Background: the start button and the emergency stop of a quilting machine sit one above the other on a hollow post. This panel carries them, so that they can be wired on the bench and fitted as a unit.

- Buttons: two standard 22 mm panel buttons, 78 mm apart, centred on the panel. Each clamps the panel between its collar and a contact block behind.
- Post: 80 mm wide with corners rounded to 10 mm, so its front face is flat for 60 mm, with a window 44 mm wide and 124 mm high centred behind the panel.
- Fixing points: four M4 threads in the post, at ±27 mm across and ±74 mm in height from the panel's centre.
- Abuse: the stop button gets hit with the palm, 200 N.
- Quantity: 200 a year.

Two buttons and four screws on one flat face make this a laser-cut sheet with no bends. DC01 of 2 mm suits the buttons' clamping range.

The palm's blow is the only real load. Between the window's edges the sheet spans 44 mm. A strip one button pitch wide, less the hole, is 56 mm, and 200 N bends it at about 60 MPa.

The outline is 70 × 165 mm with 4 mm corners. That covers the window by 13 mm at each side and about 20 mm at top and bottom, and stays inside the post's 80 mm width. The panel seats on 8 mm of flat face at each side of the window; its outer 5 mm stand over the post's rounded corners, with a gap of 1.3 mm at the edge.

The button holes are 22.3 mm, the standard size for these heads. The four screw holes are 4.5 mm, so the panel finds its threads without filing. Powder coating finishes it.

The part in FreeCAD (millimetres):

```python
"""Button plate."""

import FreeCAD as App
import Part
from FreeCAD import Vector

BUTTON_PLATE = (70, 165, 2)
BUTTON_PITCH = 78
BUTTON_SCREWS = [(x, z) for x in (-27, 27) for z in (-74, 74)]
CLEAR = {3: 3.4, 4: 4.5, 5: 5.5, 6: 6.6, 8: 9, 10: 11}


def holes(shape, points, d, start, end):
    """Cuts round holes along z from start to end."""
    return shape.cut([Part.makeCylinder(d / 2, end - start, Vector(x, y, start)) for x, y in points])


def centred(w, h, t, r):
    """Makes a plate centred on the origin, with its upright edges rounded."""
    plate = Part.makeBox(w, h, t, Vector(-w / 2, -h / 2, 0))
    upright = [e for e in plate.Edges if e.BoundBox.ZLength > t / 2]
    return plate.makeFillet(r, upright)


w, h, t = BUTTON_PLATE
part = centred(w, h, t, 4)
part = holes(part, [(0, s * BUTTON_PITCH / 2) for s in (-1, 1)], 22.3, 0, t)  # 22 mm panel buttons to IEC 60947-5-1
part = holes(part, BUTTON_SCREWS, CLEAR[4], 0, t)

result = part
Part.show(result)
```
